- Holds a toy horse's foreleg on its hip post and, on one flank, joins the horse to a lead rod.
- Datum: the end face of the hip post, Z outward.
- The post is 3.25 mm across, with a 0.2 mm chamfer that leaves an end face of 2.85 mm, and carries a peg 2.3 mm across and 2.5 mm long, with a 0.3 mm chamfer at its tip. The leg's hole is 3.45 mm, its face 0.15 mm below the datum.
- The rod arrives at Z 5.45 with a peg of the same 2.3 x 2.5 mm and a 4 mm collar behind it.
- The rod must pull out by hand at under 50 N, yet not let the horse droop when lifted: 3 N mm about the axis.
- Links swing close by, so stay within 5.5 mm across.
- 200,000 a year, for either flank.

Two pegs of equal diameter face each other 5.45 mm apart, so one short ABS tube, the same from either end, serves both and cannot go on the wrong way round. It is 4.65 mm across toward its ends, where a 0.15 mm chamfer leaves a face of 4.35 mm, wide enough to cover the leg's 3.45 mm hole, and grows to 4.8 mm at the waist, where the mould parts.

The bore clears the pegs by 0.08 mm, and three crush ribs grip. They start 0.8 mm in, so a peg finds its way before it meets resistance. They hold the post's 2.5 mm peg over 1.4 mm: three ribs x 1.4 mm x about 4 N a millimetre gives 17 N to pull the sleeve off. A rod peg of the same length would be held just as hard, so the sleeve could come away with the rod and leave the foreleg loose on its post.

The rod's designer is therefore asked to shorten the rod's peg from 2.5 to 1.8 mm, so that the sleeve stays on the post. The ribs then hold the rod over 0.7 mm: 3 x 0.7 x 4 gives 8 N to pull it off, half the post's 17 N and well under the 50 N allowed. At the peg's 1.15 mm radius the same grip resists turning with about 10 N mm, still over the 3 N mm asked. Repeated use will wear the ribs, and the short grip leaves less to spare for that, so the figure wants testing with the 1.8 mm peg. The pegs' tips stay 1.15 mm apart. The sleeve itself stays the same from either end.

The model, in build123d:

```python
"""Sleeve, drawn about its middle: the post's end face, the brief's datum, lies at Z -2.725.

The gears, frames and leads set out below belong to the rest of the toy and do not shape the sleeve.
"""

from math import copysign, cos, radians, sin, tan
from build123d import *

WALL = 1.2
DRAFT = 1.5
GAP = 0.15  # between faces that pass each other
CRUSH, CRUSH_ROOM = 0.14, 0.08  # a press hole lies under its peg across its crush ribs, and over it between them
CRUSH_R, CRUSH_CREST = 0.1, 0.02  # a half round rib with this much off its crest yields at about 12 N a mm: 4 N a mm to push on, and about 20 MPa in the sleeve's wall
FLOAT = 0.25  # the second hole of a pair is this much longer, toward the first
FACING = -81  # the figure's back, from +x
SWIVEL = -13  # stalk in the raised hand
TILT = 30  # tray in the fork
PITCH = -3.5  # horse on the rod's tip
PIVOT = 16  # crank axis to each pivot post
CAP_D = 4.8
PLUG_D = 2.3  # the pegs that go into a sleeve
PLUG_FREE = 0.8  # how far a peg goes in before the ribs grip: they hold the post's 2.5 mm peg over 1.4 mm, and would hold a rod peg shortened to 1.8 mm over 0.7
LEG_HALF = 2.45
LEG_Z = 8.45
LEG_FACE = LEG_Z + LEG_HALF
POST_END = LEG_FACE + GAP
SLEEVE_END = 16.5
REIN_AT = (-43.2, 18.9)
MODULE = 0.3
MESH_IN = 0.06  # the axles stand closer than standard, as the teeth push their bearings' play open: the contact ratio is then 1.3
PINION_TEETH = 9
MIDDLE_TEETH = 40
OUTPUT_TEETH = 54
MIDDLE_ANGLE, CROWN_ANGLE, MOTOR_ANGLE = 197, 119, 121  # each axle seen from the one before
MOTOR_L = 12
MOTOR_FROM_CROWN, BRUSH_CAP = 7, 0.4  # the brush cap lies inside the can's rim
FORE_HAND = (-21, 40.8)
HIGH_HAND = (10, 60.5)
ROD_D, ROD_Z, ROD_BEND = 2.6, 4.3, 6.5
ROD_REACH, ROD_DROP = 87, 10.8
ROD_LINE = [(0, -0.4), (-4, -1.6), (-12, -2.7), (-22, -4.1), (-33, -6.1), (-45, -8.4), (-58, -10.2), (-72, -10.8), (1 - ROD_REACH, -ROD_DROP)]
STALK_Z = -6.2
STALK_LENGTH = 17
TRAY_BOTTOM = 2.5
TRAY_FLOOR = TRAY_BOTTOM + WALL
POCKET_X = 16.2
PAD_T = 1
PAD_SEAT = 0.2
PANEL_Z = TRAY_FLOOR + PAD_SEAT + PAD_T
SOCKET, SOCKET_Y = (6, 6, 3.7), -1.2  # JST ZH S2B-ZR-SM4A-TF: 2 ways at 1.5 mm, side entry, surface mount
PLUG = (3.6, 5.5, 2.6)
PLUG_IN = 4
PIN_PITCH = 1.5
DECK = 7.5
LEAD_D = 0.9
LEAD_LOOP = [(27, 64.5, 5), (26, 56.5, 5.2), (21.2, 48.4, 6), (15.5, 40, 7), (5, 31.7, 7.5), (-9.5, 35, 8), (-16, 41, 7.7), (-21.5, 43.6, 6.1)]  # about the figure
LEAD_SPREAD = [(0.6, 0, 0), (0.6, -0.2, 0), (0.5, -0.4, 0), (0.4, -0.6, 0), (0, -1.9, 0), (-0.5, -0.6, 0), (-0.4, -0.4, 0.1), (0, -0.4, 0.4)]  # from the middle of the pair to the brown one
LEAD_TURNS, LEAD_START, LEAD_APART = (5.5, 12.5, 20, 27.5, 34.5, 41, 47.5, 54, 60, 65.5, 70.5, 75.5, 80.5), 110, 19  # along the rod at each quarter turn, and degrees
LEAD_REIN = [(-13.4, -1.4, 19.8), (-16.6, -7, 19), (-23.7, -12, 19), (-32, -13.7, 18.8), (-41, -10.5, 14.5), (-45, -1.4, 6), (-44.2, 8.2, 1.5)]  # about the horse
LEAD_INSIDE = [(-40, 23.3), (-34, 24.8), (-27.5, 25.2), (-23.9, 22.6)]


def step(point, length, angle):
    return point[0] + length * cos(radians(angle)), point[1] + length * sin(radians(angle))


MIDDLE_AT = step((0, 0), MODULE * (PINION_TEETH + OUTPUT_TEETH) / 2 - MESH_IN, MIDDLE_ANGLE)
CROWN_AT = step(MIDDLE_AT, MODULE * (PINION_TEETH + MIDDLE_TEETH) / 2 - MESH_IN, CROWN_ANGLE)
MOTOR_PLANE = Plane(step(CROWN_AT, MOTOR_FROM_CROWN, MOTOR_ANGLE), x_dir=(0, 0, 1), z_dir=step((0, 0), -1, MOTOR_ANGLE))
ROD_PATH = Spline(*ROD_LINE, tangents=[(-1, -0.35), (-1, 0)])


def headings(spots):
    """The way that a smooth closed curve runs at each of its points."""
    chords = [b - a for a, b in zip(spots, spots[1:] + spots[:1])]
    return [(a / a.length**2 + b / b.length**2).normalized() for a, b in zip(chords[-1:] + chords[:-1], chords)]


class LeadIn(BasePartObject):
    """The 45 degree chamfer at a hole's mouth on z = 0, which runs on through any ribs; the hole goes up, or down if the size is negative."""

    def __init__(self, diameter, size, mode=Mode.SUBTRACT):
        with BuildPart() as cone:
            mouth, depth = diameter / 2 + abs(size), abs(size) + CRUSH
            with BuildSketch(Plane.XZ):
                Polygon((0, 0), (mouth, 0), (mouth - depth, copysign(depth, size)), (0, copysign(depth, size)), align=None)
            revolve(axis=Axis.Z)
        super().__init__(cone.part, mode=mode)


class Boss(BasePartObject):
    """A round boss with draft, of this diameter at its tip and growing toward its root."""

    def __init__(self, diameter, tip, root, draft=DRAFT, mode=Mode.ADD):
        with BuildPart() as boss:
            with BuildSketch(Plane.XY.offset(tip)):
                Circle(diameter / 2)
            with BuildSketch(Plane.XY.offset(root)):
                Circle(diameter / 2 + abs(root - tip) * tan(radians(draft)))
            loft(ruled=True)
        super().__init__(boss.part, mode=mode)


class RibbedHole(BasePartObject):
    """A press hole from z = 0: its bore clears the peg, and three crush ribs alone grip it. A negative depth goes down.

    The ribs begin so far from the mouth as is left free, and lead is the mouth's chamfer.
    The second hole of a pair is a slot with two ribs, in which the peg floats along the given angle.
    """

    def __init__(self, peg, depth, along=None, free=0.0, lead=0.0, crush=CRUSH, mode=Mode.SUBTRACT):
        bore, ribs = peg + CRUSH_ROOM, (3, 0) if along is None else (2, along + 90)
        with BuildPart() as hole:
            with BuildSketch():
                if along is None:
                    Circle(bore / 2)
                else:
                    SlotOverall(bore + FLOAT, bore, rotation=along)
            extrude(amount=depth)
            with BuildSketch(Plane.XY.offset(copysign(free, depth))):
                with PolarLocations((peg - crush) / 2 + CRUSH_R - CRUSH_CREST, *ribs):
                    Circle(CRUSH_R)
                Circle((peg - crush) / 2, mode=Mode.SUBTRACT)
            extrude(amount=depth, mode=Mode.SUBTRACT)
            if lead:
                LeadIn(bore, copysign(lead, depth), mode=Mode.ADD)
        super().__init__(hole.part, mode=mode)


FIGURE_AT = Pos(0, 0, DECK) * Rot(0, 0, FACING) * Rot(90, 0, 0)
ROD_AT = FIGURE_AT * Pos(*FORE_HAND, ROD_Z)
REACH_AT = ROD_AT * Rot(0, ROD_BEND, 0)
HORSE_AT = REACH_AT * Pos(-ROD_REACH, -ROD_DROP) * Rot(0, 90, 0) * Rot(0, 0, PITCH) * Pos(PIVOT, 0, -SLEEVE_END)
MOTOR_AT = HORSE_AT * MOTOR_PLANE.location
SWIVEL_AT = FIGURE_AT * Pos(*HIGH_HAND, STALK_Z) * Rot(0, 0, SWIVEL)
TRAY_AT = SWIVEL_AT * Pos(0, STALK_LENGTH) * Rot(TILT - 90, 0, 0)
SOCKET_AT = TRAY_AT * Pos(POCKET_X, SOCKET_Y, PANEL_Z)
PLUG_AT = SOCKET_AT * Pos(0, PLUG_IN - SOCKET[1] / 2, -SOCKET[2] / 2)


def point(frame, x=0, y=0, z=0):
    return [round(v, 4) for v in (frame * Pos(x, y, z)).position]


def way(frame, *along):
    return [round(v, 6) for v in ((frame * Pos(*along)).position - frame.position).normalized()]


def lead(pole):
    """The way of the brown (1) or black (-1) lead from the plug to the motor's brush cap."""
    pair = -pole * (LEAD_D + 0.1) / 2
    spots = [("panel", point(PLUG_AT, pole * PIN_PITCH / 2, -PLUG[1] - out, -drop)) for out, drop in ((0, 0), (4, 2))]
    spots += [("figure", point(FIGURE_AT, *(Vector(middle) + Vector(spread) * pole))) for middle, spread in zip(LEAD_LOOP, LEAD_SPREAD)]
    for quarter, along in enumerate(LEAD_TURNS):
        middle, (z, y) = ROD_PATH @ (along / ROD_PATH.length), step((0, 0), (ROD_D + LEAD_D) / 2 + 0.3, LEAD_START + 90 * quarter - pole * LEAD_APART)
        spots.append(("figure", point(REACH_AT, middle.X, middle.Y + y, z)))
    spots += [("horse", point(HORSE_AT, x - pair * (x < -2 * PIVOT), y, z + pair)) for x, y, z in LEAD_REIN]
    spots += [("horse", point(HORSE_AT, x, y, pair)) for x, y in [(REIN_AT[0], REIN_AT[1] - 3), (REIN_AT[0], REIN_AT[1] + 1), *LEAD_INSIDE]]
    spots.append(("horse", point(MOTOR_AT, 2 * pair, 0, BRUSH_CAP - MOTOR_L)))
    ways = [way(PLUG_AT, 0, -1, 0), *headings([Vector(at) for _, at in spots])[1:-1], way(MOTOR_AT, 0, 0, 1)]
    return [[body, at, [round(v, 3) for v in along]] for (body, at), along in zip(spots, ways)]


half = (SLEEVE_END - POST_END) / 2
with BuildPart() as sleeve:
    Boss(CAP_D - 0.15, half, 0)
    chamfer(sleeve.edges().sort_by(Axis.Z)[-1], 0.15)
    with Locations((0, 0, half)):
        RibbedHole(PLUG_D, -half, free=PLUG_FREE)
    mirror(about=Plane.XY)

result = sleeve.part
```
